- Hinge pin and fastener in one, joining a ratchet's head to its forked handle. Datum: middle of the fork, y along the hinge.
- Fork: slot walls at y ±5.6, outsides round at R11.75. Far ear: 8.7 mm counterbore down to y 7.9. From there a 6.6 mm bore runs to y −8.0; then M6 x 0.75 to the near ear's outside, countersunk 0.3 mm.
- Head's tang between the ears: 11 mm wide, 6.6 mm bore, tilting ±97° on the pin.
- Shares a bending moment of up to 77 N·m with the tang's flat sides. The thread must not serve as a bearing.
- Neither end may stand out of the fork by more than 0.2 mm, since the palm rubs there.
- 50,000 a year; driven by hand tool, with locking compound.

The pin must bear on plain steel across the tang and in both ears, so a 6.5 mm shank runs 14.8 mm from under the head and ends 1.3 mm inside the near ear. The thread is 3.7 mm long and lies wholly in that ear. About 3.3 mm of it engages, which is over four turns at 0.75 mm pitch.

At this number, cold heading with the socket formed in the same blow sequence and a rolled thread waste no metal. The shape therefore has no undercut. The steel is 42CrMo4, hardened to 40 HRC and blackened.

The head is 8.5 mm wide and 3 mm high, so its top lies at y 10.9, just inside the round ear even at its rim. A 4 mm hexagon socket, 2 mm deep, leaves 1 mm beneath. The screw is 19.5 mm long under the head. On its axis it stops 0.15 mm short of the near ear's outside, but the ear is round, so the rim of the tip stands 0.16 mm proud. Both ends are chamfered 0.3 mm.

CAD program (CadQuery, mm):

```python
"""Pivot screw. Origin under its head, which is y 7.9 in the fork; z runs toward the head, along the fork's +y."""

import math

import cadquery as cq

THREAD_D, SCREW_L, TIP_CHAMFER = 6, 19.5, 0.3
SHANK_D = 6.5
SHANK_L = 14.8
SHANK_CHAMFER = 0.1
SCREW_HEAD_D, SCREW_HEAD_H, KEY_AF, KEY_DEPTH = 8.5, 3, 4, 2  # for a 4 mm hexagon key

screw = (
    cq.Workplane("XZ")
    .polyline(
        [
            (0, -SCREW_L),
            (THREAD_D / 2 - TIP_CHAMFER, -SCREW_L),
            (THREAD_D / 2, -SCREW_L + TIP_CHAMFER),
            (THREAD_D / 2, -SHANK_L - SHANK_CHAMFER),
            (SHANK_D / 2, -SHANK_L),
            (SHANK_D / 2, 0),
            (SCREW_HEAD_D / 2, 0),
            (SCREW_HEAD_D / 2, SCREW_HEAD_H - TIP_CHAMFER),
            (SCREW_HEAD_D / 2 - TIP_CHAMFER, SCREW_HEAD_H),
            (0, SCREW_HEAD_H),
        ]
    )
    .close()
    .revolve(360, (0, 0, 0), (0, 1, 0))
)

key = (
    cq.Workplane("XY", origin=(0, 0, SCREW_HEAD_H))
    .polygon(6, KEY_AF / math.cos(math.pi / 6))
    .extrude(-KEY_DEPTH)
)

result = screw.cut(key)
```
